Belt tension on a pipe robot's track is set by moving the rear wheel's axle. One such part holds each end of the axle and slides in a window of a stainless side plate. Twelve are needed a year.

From the axle's centre, with the plate's inner face as zero depth:
- The window is 24 mm high and the plate 8 mm thick. Nothing may stand out beyond the plate.
- The window runs from 27 mm behind the axle to 41 mm ahead of it. The front 10 mm is 32 mm high.
- The axle end is 12 mm across and reaches 6 mm into the plate.
- A spacer on the axle lies 1.5 mm inside the plate.
- An M4 x 20 screw, its 2.8 mm head against the window's front end, sets the position. A nut 3.2 mm thick locks it.
- The axle must move 11 mm forward for a belt change.

Each end takes up to 825 N forward. Dust is present, and the part must still slide after months.

Sliding against stainless under load, another stainless part could gall. Brass does not, and it cuts cleanly, so I mill the block from C360 bar.

The body is 33 mm long, 23.8 mm high and 8 mm thick: 0.2 mm of play in the window, and flush outside. A flange 30 mm high and 1.5 mm thick lies behind the plate, overlapping the window by 3 mm above and below, so the block cannot fall outward. The spacer rests against it.

The axle hole is 12.04 mm and blind, which leaves 1.5 mm of brass as a cap against dust. The axle bears on 7.5 mm of length, less the 4 mm opening where the screw's thread enters the loaded front wall: 825 / (12 x 7.5 - 12.6) = 10.7 MPa, which is low for brass.

The block reaches 23 mm ahead of the axle. Its M4 thread runs from the front face to the axle hole, 17 mm long, so the screw can sink in when the block moves forward by 11 mm.

The part in build123d (millimetres):

```python
"""Tension block. Slides in a side plate's window and carries one end of the idler's axle."""

from build123d import *

CORE_HALF_W = 31
SIDE_T = 8
WINDOW_H = 24
WHEEL_BEARING = (12, 24, 6)
AXLE_END = 37
BLOCK_REAR, BLOCK_FRONT, BLOCK_FLANGE_T, BLOCK_FLANGE_H = -10, 23, 1.5, 30


def aim(point, way, x=None):
    return Plane(point, x_dir=x, z_dir=way).location


def under(points, z=0):
    return [Pos(x, y, z) * Rot(180, 0, 0) for x, y in points]


UP, DOWN = (Align.CENTER, Align.CENTER, Align.MIN), (Align.CENTER, Align.CENTER, Align.MAX)


def bored(places, d, depth):
    with Locations(*places):
        Cylinder(d / 2, depth, align=DOWN, mode=Mode.SUBTRACT)


with BuildPart() as block:
    with Locations(((BLOCK_REAR + BLOCK_FRONT) / 2, 0)):
        Box(BLOCK_FRONT - BLOCK_REAR, WINDOW_H - 0.2, SIDE_T, align=UP)
        Box(BLOCK_FRONT - BLOCK_REAR, BLOCK_FLANGE_H, BLOCK_FLANGE_T, align=DOWN)
    bored(under([(0, 0)], -BLOCK_FLANGE_T), WHEEL_BEARING[0] + 0.04, AXLE_END - CORE_HALF_W + BLOCK_FLANGE_T + 0.5)
    bored([aim((BLOCK_FRONT, 0, SIDE_T / 2), (1, 0, 0))], 4, BLOCK_FRONT)

result = block.part
```
